- This shaft ties two conveyor wheels together across a lane for reticle pods and turns with them.
- Datum: the middle of its length; everything is symmetrical.
- Wheels: static-dissipative PP, bore 10 mm, hubs from 79 to 111.5 mm. Their treads are centred at 92 mm.
- Bearings: 8 x 16 x 5 mm, inner ring 10.6 mm across. They slide by hand into pockets in two aluminium rails. For 360 of the year's 420 shafts these rails are anodised. The pocket floors lie at 119.2 mm, and the shaft should float 0.2 mm each way.
- A 13 mm hole goes on through each rail to its outer face at 123 mm. The shaft must end inside that.
- Pods pass 15 mm above the axis.
- Load: a 2 kg pod, 10 N on each wheel. One wheel drives the other with up to 0.4 N·m, at about 95 rpm.
- Static charge must drain from the wheels to the rails.
- Clean room at 20 to 24 °C. 420 a year.

The shaft has to place two wheels and two bearings, carry torque from one wheel to the other, and conduct. It is turned from 303 stainless, which machines easily and needs no coating that would insulate the wheels. The charge leaves through the bearings, and anodising would stop it there: the pockets in anodised rails must be masked, or bored to size afterwards, so that the outer rings touch bare aluminium.

The diameters step down toward each end, so that wheels and bearings all go on from outside. The middle is 12 mm thick and ends at 79 mm, where its shoulder stops the wheel's hub. The 10 mm wheel seats are knurled up to 10.08 mm, because a smooth press fit in PP could slip under the torque.

The bearing shoulder lies at 119.2 - 0.2 - 5 = 114 mm. A taper brings it down to 9.5 mm, so it touches only the 10.6 mm inner ring. The 8 mm journals have a light press fit. The shaft is 240 mm long and ends 3 mm inside the rails' outer faces.

Strength decides nothing: the pod's weight gives 10 N x 24.5 mm / 98 mm³ = 2.5 MPa in the wheel seat.

The model, in CadQuery:

```python
"""Wheel shaft. The wheel seats are knurled."""

import cadquery as cq

GAUGE = 174
RAIL_GAP = 26
HUB_CONE = 8
SHAFT_D, WHEEL_SEAT_D, JOURNAL_D = 12, 10, 8
RAIL_IN = GAUGE / 2 + RAIL_GAP
BEARING_W = 5
PRESS_IN_STEEL = 0.004
KNURL_RISE = 0.08


def turned(profile):
    """A body of revolution about z, from (diameter, z) corners."""
    return (
        cq.Workplane("XZ")
        .polyline([(d / 2, z) for d, z in profile])
        .close()
        .revolve(360, (0, 0, 0), (0, 1, 0))
    )


seat, journal = WHEEL_SEAT_D + KNURL_RISE, JOURNAL_D + PRESS_IN_STEEL
hub, bearing, end = GAUGE / 2 - HUB_CONE, RAIL_IN + 1, RAIL_IN + BEARING_W + 2
half = [(SHAFT_D, hub), (seat, hub), (seat, bearing - 1), (seat - 0.6, bearing), (journal, bearing), (journal, end - 0.8), (journal - 0.8, end), (0, end)]

result = turned(half + [(d, -z) for d, z in reversed(half)])
```
